- Closes the electronics pocket in the top of a welding robot's swivelling turret against spatter and dust.
- Datum: swivel axis, with x to the rear and y across.
- The deck is machined flat. The pocket spans x 71 to 141 and y ±60.
- Tapped M5 holes, 11 mm deep: (72, ±76) and (147, ±42).
- A rubber cable grommet lies in a slot at x 57 to 72, y 20 to 40. It stands 0.4 mm too tall for the slot, and the lid must press it down.
- Room: the turret's edge is at 166 mm radius. A rubber buffer 40 mm across stands at (58, 114).
- Taken off when the backup battery is changed.
- Yearly need: 400.

A flat plate does the job, so it is laser cut from DC01 sheet, tumbled and powder coated, with no bends.

It starts at x 62, which covers most of the grommet's length, and ends at x 156. Its sides at y ±88 stay 6 mm clear of the buffer. Square rear corners would lie 179 mm from the axis and overhang the turret, so they are cut off at a slant.

The grommet pushes up between two screws that stand 152 mm apart. I use 2.28 mm sheet there: it is 3.4 times as stiff as 1.52 mm. Four 5.5 mm holes take the M5 screws. There is no gasket, so the lid keeps out spatter and dust but not a water jet.

The model, in build123d:

```python
"""Turret lid."""

import math
from build123d import *

FLOOR = Location()
MEDIUM = 2.28
CLEAR = {3: 3.4, 4: 4.5, 5: 5.5, 6: 6.6, 8: 9, 10: 11, 12: 13.5, 16: 18}


def closed(arcs):
    """A face from arcs (start, middle, end) and single points, joined by straight lines."""
    edges = []
    for arc, following in zip(arcs, arcs[1:] + arcs[:1]):
        if len(arc) == 3:
            edges.append(Edge.make_three_point_arc(*arc))
        if (arc[-1] - following[0]).length > 1e-6:
            edges.append(Edge.make_line(arc[-1], following[0]))
    face = Face(Wire(edges))
    return face if face.normal_at().Z > 0 else closed([arc[::-1] for arc in arcs[::-1]])


def contour(corners, grow=0):
    """An outline through corners (u, v) or (u, v, radius). Listed anticlockwise, it can grow outward."""
    points, arcs = [Vector(c[0], c[1]) for c in corners], []
    for k, corner in enumerate(corners):
        a, b = (points[k] - points[k - 1]).normalized(), (points[(k + 1) % len(points)] - points[k]).normalized()
        turn = math.atan2(a.cross(b).Z, a.dot(b))
        p = points[k] + Vector((a + b).Y, -(a + b).X) * (grow / (1 + a.dot(b)))
        if len(corner) < 3:
            arcs.append((p,))
            continue
        r = max(corner[2] + math.copysign(1, turn) * grow, min(corner[2], 3))
        run = r * math.tan(abs(turn) / 2)
        arcs.append((p - a * run, p + (b - a).normalized() * (math.hypot(r, run) - r), p + b * run))
    return closed(arcs)


def disc(d, at=(0, 0)):
    return Face(Wire.make_circle(d / 2, Plane((*at, 0))))


ACROSS = {"X": Plane.YZ, "Y": Plane.XZ, "Z": Plane.XY}


def point(axis, level, at=(0, 0)):
    return Vector({"X": (level, *at), "Y": (at[0], level, at[1]), "Z": (*at, level)}[axis])


def prism(sketch, axis, start, end, draft=0, edge=0):
    """The sketch extruded from start to end, leaning in by draft, its far edge rounded."""
    rise = Vector(0, 0, abs(end - start))
    solid = Solid.extrude_taper(sketch, rise, draft) if draft else Solid.extrude(sketch, rise)
    if edge:
        solid = solid.fillet(edge, solid.faces().sort_by(Axis.Z)[-1].edges())
    if point(axis, end - start).dot(ACROSS[axis].z_dir) < 0:
        solid = solid.mirror(Plane.XY)
    return Pos(point(axis, start)) * ACROSS[axis].location * solid


def pad(sketch, axis, start, end, draft=0, edge=0, on=FLOOR):
    add(on * prism(sketch, axis, start, end, draft, edge))


def pierce(d, places, axis, start, end):
    add([prism(disc(d, at), axis, start, end) for at in places], mode=Mode.SUBTRACT)


LID_SCREWS = [(72, -76), (72, 76), (147, -42), (147, 42)]
LID_OUTLINE = [(62, -88, 10), (120, -88, 14), (156, -50, 14), (156, 50, 14), (120, 88, 14), (62, 88, 10)]

with BuildPart() as lid:
    pad(contour(LID_OUTLINE), "Z", 0, MEDIUM)
    pierce(CLEAR[5], LID_SCREWS, "Z", 0, MEDIUM)

result = lid.part
```
